A dog kennel's floor frame needs a cross member at each end, between two long rails that are 30 mm deep and 687 mm apart, face to face. One 4 mm wood screw comes through each rail at mid-depth and reaches 30 mm into the member's end, on its centre line. A floor deck lies on top and a thin skin closes the underside, both flush with the rails. The end wall stands on the deck. Its two 4 mm screws come down 200 mm either side of the member's mid-length, on a line 15 mm in from the frame's outer face, and reach 28 mm below the deck. At worst the member carries 500 N spread along it, half of a 1000 N load in the next bay. It stays dry inside the floor. 400 are needed a year.

The member closes the frame, holds up the deck's end and anchors a wall. It is a planed spruce batten, sawn to 687 mm and drilled in a jig.

Its depth is 30 mm, to lie flush with the rails under the deck and over the skin. I make it 40 mm wide, so the wall's screw line, 15 mm from the outer face, is 5 mm off the centre and has 25 mm of wood on its other side.

Bending is modest: 500 × 0.687/8 = 43 Nm on a section modulus of 40 × 30²/6 = 6000 mm³ gives 7 MPa.

All four pilots are 2.6 mm for the 4 mm screws. Those in the ends are 31 mm deep, just past the screws' 30 mm reach, to keep the end grain from splitting. The two for the wall go right through.

The part in CadQuery (millimetres):

```python
"""End joist."""

import cadquery as cq

WIDTH = 800
TRIM_T = 4
BOARD_T = 12.5
THICK = 30
WIDE = 40
PILOT = 2.6
PILOT_L = 31


def row(count, pitch, middle=0):
    return [middle + (k - (count - 1) / 2) * pitch for k in range(count)]


FRAME_Y = WIDTH / 2 - TRIM_T - BOARD_T
JOIST_L = 2 * (FRAME_Y - WIDE)
OFF_MIDDLE = (WIDE - THICK) / 2  # of a wall on the wide side of a batten
ANCHORS_Y = row(2, 400)

pilots = [(OFF_MIDDLE, y) for y in ANCHORS_Y]

result = (
    cq.Workplane("XY")
    .box(WIDE, JOIST_L, THICK)
    .faces(">Z")
    .workplane(origin=(0, 0, 0))
    .pushPoints(pilots)
    .hole(PILOT)
    .faces("<Y")
    .workplane(origin=(0, 0, 0))
    .hole(PILOT, PILOT_L)
    .faces(">Y")
    .workplane(origin=(0, 0, 0))
    .hole(PILOT, PILOT_L)
)
```
